A football table has eight fixed steel rods, each held at one end only by the side wall. This piece seats the rod in the wall.
- Rod: 6 mm, with a straight knurl, 6.2 mm across and 10 mm long, that starts 1 mm inside the wall's outer face. From there outwards it has an M6 thread.
- Wall: 12 mm MDF with a 10 mm hole; its top edge is 16 mm above the axis.
- Outside, an 18 mm washer and a nut draw the rod tight with up to an estimated 1.7 kN. That pull must clamp the board.
- The rod is also bent: up to 110 N across it, 260 mm from the wall, with its far end supported.
- A rubber buffer, 26 mm across, beds on the piece on the field side. Keep it under 5 mm thick there.
- 160,000 a year; dry rooms.

Soft board can't hold a 6 mm rod against bending or a nut's pull, so a steel sleeve with a flange spreads both. The flange is 22 mm across and 3 mm thick and bears on about 300 mm2 of board: 1.7 kN gives 5.6 MPa. It stays 5 mm below the wall's top edge.

The barrel, 9.9 mm across, fills the hole and steadies the rod over 11 mm of the wall. It ends 1 mm short of the outer face, because a longer one would meet the washer and the nut would no longer clamp the board. Its tip is chamfered to find the hole.

The bore is 5.95 mm. The 6.2 mm knurl bites into it with 0.25 mm of interference, and its whole length lies under the barrel.

For 160,000 a year, cold heading from C10C wire is cheaper than turning and wastes little steel. The flange is upset, the bore extruded and the last web pierced; then the piece is tumbled and blackened.

The model, in OpenSCAD:

```openscad
// Anchor.

$fn = 96;

BOARD = 12;
INNER_D = 6;
// a flanged steel sleeve, pressed on to the 6 mm rod, seats it in the wall
ANCHOR_D = 22;
ANCHOR_T = 3;
ANCHOR_HOLE = 10;
ANCHOR_PRESS = 0.05;

// A solid of revolution about z from (radius, z) corners.
module turned(outline) {
    rotate_extrude() polygon(outline);
}

// The flange lies on the wall at z = 0; the barrel ends short of the outer face, so that the nut clamps the board.
function anchor_outline() =
    let (barrel = ANCHOR_HOLE / 2 - 0.05, flange = ANCHOR_D / 2)
    [
        [barrel - 0.5, 1 - BOARD],
        [barrel, 2 - BOARD],
        [barrel, 0],
        [flange, 0],
        [flange, ANCHOR_T - 0.5],
        [flange - 0.5, ANCHOR_T]
    ];

bore = (INNER_D - ANCHOR_PRESS) / 2;

turned(concat([[bore, 1 - BOARD]], anchor_outline(), [[bore, ANCHOR_T]]));
```
